We need the pillars that carry the robot's top plate over its middle plate. Measure from the middle plate's upper face. That plate is mild steel, 8 mm thick, with a 12.2 mm hole for each pillar. The top plate's underside lies 118 mm up. An M8 screw comes down through it on the pillar's axis and reaches 13 to 15 mm below that underside.

Four of the nine pillars stand under the arms' column. With both arms stretched out and someone shoving the robot, each of those sees up to 2 kN of pull or push. They stand indoors among electronics and are never taken out. Nine per robot, 360 a year.

The load is small for a steel pillar, so length and squareness matter more than strength: all nine must hold the top plate at one height. I turn them from 25 mm bright bar in S235, which welds to the middle plate and is coated with it. Turning faces both ends square to the axis.

A 12 mm spigot, 6 mm long, drops into the plate's hole and centres the post for welding; it stays 2 mm short of the plate's far side. The body is 118 mm from shoulder to top. The M8 thread is 18 mm deep, so the longest screw clamps before it runs out of thread.

At 2 kN the screw sees 2,000 / 36.6 = 55 MPa. The bar round the thread has 441 mm² and sees under 5 MPa. The 25 mm diameter gives the top plate a broad seat and the weld a long seam.

CAD program (build123d, mm):

```python
"""Post."""

from build123d import *

PITCH = {2.5: 0.45, 3: 0.5, 4: 0.7, 5: 0.8, 6: 1, 8: 1.25, 12: 1.75}
MID_Z = 172
PLATE = 8
MID_TOP = MID_Z + PLATE
TOP_Z = 298
POST_D = 25
POST_SPIGOT = (12, 6)
HIGH = (Align.CENTER, Align.CENTER, Align.MAX)


def outline(points, plane=Plane.XY):
    """A closed sketch through points; a third number rounds that corner, or chamfers it if negative."""
    if sum(a[0] * b[1] - b[0] * a[1] for a, b in zip(points, [*points[1:], points[0]])) < 0:
        points = points[::-1]
    with BuildSketch(plane) as sketch:
        Polygon(*[p[:2] for p in points], align=None)
        for x, y, size in (p for p in points if len(p) == 3 and p[2]):
            corner = sketch.vertices().sort_by_distance((x, y, 0))[0]
            fillet(corner, size) if size > 0 else chamfer(corner, -size)
    return sketch.sketch


def turned(points, mode=Mode.ADD):
    """Revolves a section of (diameter, z, corner) about Z."""
    revolve(outline([(p[0] / 2, *p[1:]) for p in points], Plane.XZ), Axis.Z, mode=mode)


def drill(places, d, depth, above=0):
    with Locations(*[at * Pos(0, 0, above) for at in places]):
        Cylinder(d / 2, depth + above, align=HIGH, mode=Mode.SUBTRACT)


def tap(places, d, depth, blind=False, above=0):
    """Threads at their major diameter; a blind one is drilled three pitches deeper."""
    drill(places, d, depth, above)
    if blind:
        drill(places, d - PITCH[d], depth + 3 * PITCH[d])


with BuildPart() as post:
    turned([(0, -POST_SPIGOT[1]), (POST_SPIGOT[0], -POST_SPIGOT[1], -0.5), (POST_SPIGOT[0], 0), (POST_D, 0), (POST_D, TOP_Z - MID_TOP), (0, TOP_Z - MID_TOP)])
    tap([Pos(0, 0, TOP_Z - MID_TOP)], 8, 18, blind=True)

result = post.part
```
